A square aluminium tube, 40 mm outside with 2 mm walls, forms the top and bottom bars of a camera carrier's frame. At mid-length each bar is clamped through by four M5 bolts, 34 mm either way along it and 11 mm either way across it; on the bottom bar these hold the bearing housing of the whole camera head. A 25 mm shaft turns through the bottom bar at the centre of the bolt pattern. Design what goes inside the tube so that the bolts can be fully tightened. It has to enter from the tube's open end, and one design should serve both bars. Twenty a year.

M5 bolts 11 mm off the tube's middle would bow its 2 mm walls inward before they were tight, and the bearing housing would lose its flat seat. A solid block between the walls carries the clamping force instead.

It is 35.7 mm square, 0.3 mm less than the tube's inside, so it slides in from the end yet leaves the walls almost nothing to bend through. At 90 mm long it reaches 11 mm past the bolt centres, so each bolt is supported all round.

The 27 mm bore clears the turning shaft by 1 mm all round and leaves 4.3 mm of wall at each side. Four 5.5 mm holes pass the bolts. The corner edges along the bore carry 1 mm chamfers, which help the block into the tube.

I mill it from 6061. It is hidden, so I leave it without a finish.

The part in build123d (millimetres):

```python
"""Bar core. Keeps the tube from being squeezed by the four bolts."""

from build123d import *

TUBE = 40
WALL = 2
CORE = TUBE - 2 * WALL - 0.3  # blocks that slide into the tube
BAR_BOLTS = [(a, b) for a in (-34, 34) for b in (-11, 11)]  # along and across the bar
BAR_BORE = 27
BAR_CORE_L = 90
CLEAR = {3: 3.4, 4: 4.5, 5: 5.5}
Z = Vector(0, 0, 1)
DOWN = (Align.CENTER, Align.CENTER, Align.MAX)


def facing(points, out):
    return [Plane(p, z_dir=out).location for p in points]


def drill(points, out, d, depth, lead=0):
    """Holes from a face that looks toward out, with a chamfer at the mouth."""
    with Locations(*facing(points, out)):
        Cylinder(d / 2, depth, align=DOWN, mode=Mode.SUBTRACT)
        if lead:
            Cone(d / 2, d / 2 + lead, lead, align=DOWN, mode=Mode.SUBTRACT)


with BuildPart() as core:
    Box(BAR_CORE_L, CORE, CORE)
    chamfer(core.edges().filter_by(Axis.Z), 1)
    drill([(0, 0, CORE / 2)], Z, BAR_BORE, CORE)
    drill([(a, b, CORE / 2) for a, b in BAR_BOLTS], Z, CLEAR[5], CORE)

result = core.part
```
